The slope of a laptop tray is held by a small prop, 3,000 a year. It hangs between two brackets under the tray, whose inner faces are 32.2 mm either side of the centre line. Each bracket is 15 mm thick and has a 5.5 mm hole for it. Its far end, 82 mm from the hinge axis, drops into notches 5.3 mm wide across a rack 25 mm thick on the centre line. The rack is glued between two arms, each 18 mm thick, and the prop passes over them; a 1 mm washer and 0.7 mm of play part each arm from its bracket.

A finger lifts it out and it must fall back under its own weight. The worst load along it is 85 N, with 6 kg on the tray, and it can be pulled as well as pushed. It must not work out of the brackets. Skin touches it, and the room may be damp.

The notches and holes call for 5 mm wire, bent into a U. Its ends turn outward, into the brackets, so once both are screwed to the tray the strut cannot come out and needs no clips. The ends go 14 mm deep, nearly through the 15 mm board.

The legs run 7 mm inside the brackets' faces. That is just enough for the bends, whose 7.5 mm centre-line radius ends 0.5 mm inside the holes, and keeps the legs about 10 mm clear of the rack's sides. The straight part of the crossbar is 35 mm long, so it lies flat across the full 25 mm.

Strength is ample: 43 N a side on a lever of about 26 mm gives 1.1 N·m, or about 90 MPa. Stainless 304 needs no coating that fingers and notches would wear off. The ends are chamfered by 0.5 mm.

The part in CadQuery (millimetres):

```python
"""Tilt strut."""

import cadquery as cq

CHAMFER = 0.5
WASHER_T = 1
END_PLAY = 0.7  # on each side of the arms: room for the sheets' tolerance, glue lines and paint
WIRE_D, WIRE_STUB = 5, 14
WIRE_BEND = 1.5 * WIRE_D  # centre-line radius: drawn wire takes no tighter bend
TILT_RACK_T = 25
ARM_T = 18
ARM_X = TILT_RACK_T / 2 + ARM_T / 2
ARM_FACE = ARM_X + ARM_T / 2
LUG_FACE = ARM_FACE + WASHER_T + END_PLAY
PROP_L = 82
PROP_X = LUG_FACE - 7


def strut_path(length, leg_x, tip_x):
    """A U with its ends turned in or out: the ends lie on the X axis, the crossbar at Y = length."""
    r = WIRE_BEND
    turn = r if tip_x > leg_x else -r
    return (
        cq.Workplane("XY")
        .moveTo(-tip_x, 0)
        .lineTo(-leg_x - turn, 0)
        .tangentArcPoint((-leg_x, r), relative=False)
        .lineTo(-leg_x, length - r)
        .tangentArcPoint((-leg_x + r, length), relative=False)
        .lineTo(leg_x - r, length)
        .tangentArcPoint((leg_x, length - r), relative=False)
        .lineTo(leg_x, r)
        .tangentArcPoint((leg_x + turn, 0), relative=False)
        .lineTo(tip_x, 0)
        .wire()
    )


def tilt_strut_path():
    return strut_path(PROP_L, PROP_X, LUG_FACE + WIRE_STUB)


path = tilt_strut_path()

strut = (
    cq.Workplane("YZ", origin=(-(LUG_FACE + WIRE_STUB), 0, 0))
    .circle(WIRE_D / 2)
    .sweep(path)
    .faces("<X or >X")
    .edges()
    .chamfer(CHAMFER)
)

result = strut
```
